A #10-32 threaded rod carries the trigger's push to the catch of a foam dart blaster, and this piece sits on the rod's front end. From that end, the catch's yoke waits 8 mm ahead and must be pushed 4 to 6.6 mm forward with up to 40 N. The yoke has a slot 6.6 mm wide on the rod's axis. Beyond it, from 23.5 to 39 mm ahead, a 6.6 mm hole leads out through the front of the blaster. The slack between piece and yoke must be adjustable through that hole after assembly, and must stay as set. Around the rod there is room 13 mm wide and 5.8 mm above the axis, starting 17 mm behind the rod's end. The barrel, which can be drawn out for tuning, passes 6 mm below the axis. Yearly number: 200.

Adjusting from the front means that the piece has to turn on the rod, so it is round: an 11 mm body, then a 6 mm stem that passes through the yoke's slot into the front hole. The shoulder between them pushes the yoke. The stem's tip has a 1 mm screwdriver slot, and it stays inside the hole over the whole travel, which guides the rod's end.

Thread in plastic would wear under the push, so a brass #10-32 insert, 8 mm long, is melted into the rear. Ahead of it the bore narrows to 4.3 mm, where the 4.83 mm rod forms its own thread. That tight neck carries no load worth naming; it only keeps the setting. The bore goes 3 mm past the rod's end, to leave room for tuning, and a quarter turn moves the shoulder 0.2 mm.

It is printed solid in PLA, stem upward, so that the stem comes out round and the shoulder flat.

The model, in CadQuery:

```python
"""Front cap. Tunes the slack, by a screwdriver through the blaster's front; the rod forms its own thread in the neck, which keeps the setting.
x runs forward along the rod, whose front end is at x = 333 and whose axis is at y = 14."""

import cadquery as cq

ROD_INSERT = (6.4, 8)
MELT = 1
ROD_Y = 14
ROD_X = 28
ROD_L = 305
CAP_D = 11
FRONT_CAP_X, CAP_NECK_D, TUNING, CAP_STEM_D, CAP_TIP = 320, 4.3, 3, 6, 362
CATCH_X = 345
CATCH_R = 4


def turned(profile, y=0):
    """Revolves (x, radius) corners about a line along x, at height y."""
    return cq.Workplane("XY", origin=(0, y, 0)).polyline(profile).close().revolve(360, (0, 0, 0), (1, 0, 0))


r, stem_r, shoulder = CAP_D / 2, CAP_STEM_D / 2, CATCH_X - CATCH_R - 0.05
cap = turned([(FRONT_CAP_X, 0), (FRONT_CAP_X, r), (shoulder, r), (shoulder, stem_r), (CAP_TIP - 1.5, stem_r), (CAP_TIP, stem_r - 0.8), (CAP_TIP, 0)], ROD_Y)

seat, neck, floor = FRONT_CAP_X + ROD_INSERT[1], CAP_NECK_D / 2, ROD_X + ROD_L + TUNING
bore = turned([(FRONT_CAP_X, 0), (FRONT_CAP_X, ROD_INSERT[0] / 2), (seat, ROD_INSERT[0] / 2), (seat + MELT, neck), (floor, neck), (floor + neck, 0)], ROD_Y)

slot = cq.Workplane("XY", origin=(CAP_TIP - 2.5, ROD_Y, 0)).box(2.5, 1, CAP_D, centered=(False, True, True))

result = cap.cut(bore).cut(slot)
```
